Behind this cap sits the bolt that holds a pool cleaner's wheel. The owner or a dealer takes it off perhaps once a season. All heights are in mm, outward from the tyre's inner face.

It goes into a round hole in the wheel's trim. The hole is 32.3 across at its inner edge, at height 28.2, and widens slightly outward to the trim's face at 37.5. Behind the trim there is free room round the hole. The wheel's hub, 33 across, ends at 26 and can serve as a stop. The bolt's head reaches 32.2, on a washer 18 across.

Requirements:
- pushed in by thumb, and it stays in when knocked;
- comes off with a small screwdriver, undamaged;
- chlorinated water and sun;
- no loose fasteners;
- 60,000 a year.

Being removed and refitted calls for a snap fit in a springy plastic, so I use acetal. It is a copolymer, for the chlorinated water, and UV-stabilised, since plain acetal chalks and cracks in the sun.

The cap is a shallow cup. Its skirt, 32 mm across, stands on the hub, so a knock goes into the hub and not into the snaps. Its roof is 3.2 mm thick, with 3.1 mm of air over the bolt's head.

Slits cut three fingers, about 6 mm wide, out of the skirt. Each has a barb that stands 0.6 mm proud and catches 0.45 mm behind the hole's edge. A finger is 1.2 mm thick and about 7 mm long from its root to the barb, so passing the edge strains it by 1.5 × 1.2 × 0.45 / 7² = 1.7 %, which acetal takes again and again.

Between the fingers, three scalloped slots in the rim admit a screwdriver. Barbs that catch squarely do not slide inward under a pull, and prying can tear them or the trim's edge. So the barbs' upper faces slope at 45°, from the crests at height 27.7 up and inward to the skirt. Bending a finger by 0.45 mm takes 3 × 2700 × 0.86 / 7³ × 0.45 = 9 N, and with a friction of 0.2 the three let go at about 3 × 9 × 1.5 = 40 N: enough against knocks, and easy for a screwdriver. Removal without damage is still to be tested.

The model, in CadQuery:

```python
"""Centre cap."""

import math
import cadquery as cq

DRAFT = 0.6
HUB_Z = (4, 26)
CAP_R, CAP_TOP = 16, 38.5
CAP_CATCH, CAP_BARB, CAP_FINGER_W, CAP_ROOF_Z, CAP_FINGERS = 28.2, 0.6, 6, 35.3, 3
CAP_BEAD_Z = CAP_CATCH - 0.5


def tan(angle):
    return math.tan(math.radians(angle))


def drafted_both(u0, u1, width, z, height, draft=DRAFT):
    """A rectangle extruded by height to both sides of a parting plane."""
    length, inset = u1 - u0, height * tan(draft)
    return (
        cq.Workplane("XY", origin=((u0 + u1) / 2, 0, z - height))
        .rect(length - 2 * inset, width - 2 * inset)
        .workplane(offset=height)
        .rect(length, width)
        .workplane(offset=height)
        .rect(length - 2 * inset, width - 2 * inset)
        .loft(ruled=True)
    )


def cap_skirt():
    """The outside of the cap's skirt, from the dome down to its foot."""
    return [(CAP_R - 0.1, CAP_TOP - 1), (CAP_R + 0.02, CAP_BEAD_Z), (CAP_R - 0.2, HUB_Z[1] + 0.1)]


def make_centre_cap():
    """It stands on the wheel's hub and snaps into the trim with three fingers."""
    foot, half = HUB_Z[1] + 0.1, CAP_FINGER_W / 2
    dome = [(0, CAP_TOP), (CAP_R / 2, CAP_TOP)]
    skirt = cap_skirt()
    inside = [(CAP_R - 1.15, foot), (CAP_R - 1.3, CAP_ROOF_Z), (0, CAP_ROOF_Z)]
    profile = (
        cq.Sketch()
        .polygon(dome + skirt + inside + dome[:1])
        .vertices(cq.selectors.NearestToPointSelector((*dome[1], 0)))
        .fillet(60)
        .reset()
        .vertices(cq.selectors.NearestToPointSelector((*skirt[0], 0)))
        .fillet(1)
        .reset()
        .vertices(cq.selectors.NearestToPointSelector((*inside[1], 0)))
        .fillet(0.6)
        .reset()
    )
    cap = cq.Workplane("XZ").placeSketch(profile).revolve(360, (0, 0, 0), (0, 1, 0))

    # The upper face slopes at 45 degrees, so that a pull slides the barb inward
    bead = [(CAP_R - 0.5, CAP_BEAD_Z + CAP_BARB + 0.5), (CAP_R + CAP_BARB, CAP_BEAD_Z), (CAP_R - 0.5, foot + 0.1)]
    barb = (
        cq.Workplane("XZ")
        .polyline(bead)
        .close()
        .revolve(360, (0, 0, 0), (0, 1, 0))
        .intersect(drafted_both(0, CAP_R + 2, CAP_FINGER_W + 1, CAP_BEAD_Z, 3))
    )
    slits = (
        cq.Workplane("XY", origin=(0, 0, foot - 1))
        .pushPoints([(CAP_R - 0.5, -half - 0.6), (CAP_R - 0.5, half + 0.6)])
        .rect(5, 1.4)
        .extrude(CAP_ROOF_Z - foot + 0.3, taper=DRAFT)
    )
    pry_slot = drafted_both(CAP_R - 2, CAP_R + 2, 3.2, CAP_ROOF_Z, 10, -1)
    scallop = cq.Workplane(
        obj=cq.Solid.makeCone(9, 9 + 1.5 * tan(60), 1.5, cq.Vector(CAP_R, 0, CAP_TOP - 1.3), cq.Vector(0, 0, 1))
    )

    turns = [i * 360 / CAP_FINGERS for i in range(CAP_FINGERS)]
    for turn in turns:
        cap = cap.union(barb.rotate((0, 0, 0), (0, 0, 1), 90 + turn))
    for turn in turns:
        cap = cap.cut(slits.rotate((0, 0, 0), (0, 0, 1), 90 + turn))
    for turn in turns:
        cap = cap.cut(scallop.rotate((0, 0, 0), (0, 0, 1), 30 + turn))
        cap = cap.cut(pry_slot.rotate((0, 0, 0), (0, 0, 1), 30 + turn))
    return cap


result = make_centre_cap()
```
